Two of these carry a hinge's outer link in its zinc boss, one in each side wall; 1,000,000 a year.

All distances run outward from the boss's middle plane.
- Boss wall: 5.37 to 8.73 mm, with a 2.3 mm hole.
- Outer link's flange: 4.0 to 5.2 mm, with a 2.9 mm eye, turning through the door's whole swing.
- A second link sweeps past the stud's inner end, out to 3.7 mm.
- The stud goes in from the middle and is fastened from outside, through an opening 3.9 mm across.
- Load: 510 N across each stud when the open door is pushed against its stop.
- Greased, indoors, in kitchen damp.

The second link leaves no room for a pin right through, so each stud stands out of its wall as a short cantilever. The journal is 2.8 mm in diameter and ends at 4.0 mm, 0.3 mm clear of that link. It turns in the 2.9 mm eye with 0.1 mm of play.

A 2.2 mm shank passes through the wall. The step between the two diameters seats on the wall's inner face, and the upset tail, 2.8 mm across and 0.5 mm high, clamps it from outside. The tail is small enough for a tool inside the 3.9 mm opening.

The link pushes about 0.77 mm from the wall: 510 x 0.77 / 1.05 = 374 MPa in the shank, if the clamped step is ignored. That is high for unhardened wire and needs a proof test. Hardening is ruled out because the tail has to be upset in zinc without cracking the wall.

It is headed from drawn 23MnB4 wire and nickel plated.

The model, in CadQuery:

```python
"""Stud. As set, about its own axis, z, from the boss's middle outward."""

import math
import cadquery as cq

OUTER_PIN = (-0.7, -4.9)
CHEEK_HALF = 8.8
PARTING = -1
DRAFT = 1
POCKET_HALF = 5.3
POCKET_Z = -9


def pocket_wall(z):
    return POCKET_HALF + (z - POCKET_Z) * math.tan(math.radians(DRAFT))


STUD_D = 2.8
STUD_SHANK = 2.2
STUD_TIP = 4
STUD_HEAD_H = 0.5
STUD_SEAT = pocket_wall(OUTER_PIN[1])
STUD_OUT = CHEEK_HALF + (OUTER_PIN[1] - PARTING) * math.tan(math.radians(DRAFT))

stud = (
    cq.Workplane("XY", origin=(0, 0, STUD_TIP))
    .circle(STUD_D / 2)
    .extrude(STUD_SEAT - STUD_TIP)
    .faces(">Z")
    .workplane()
    .circle(STUD_SHANK / 2)
    .extrude(STUD_OUT - STUD_SEAT)
    .faces(">Z")
    .workplane()
    .circle(STUD_D / 2)
    .extrude(STUD_HEAD_H)
    .faces(">Z")
    .edges()
    .fillet(0.25)
    .faces("<Z")
    .edges()
    .fillet(0.15)
)

result = stud
```
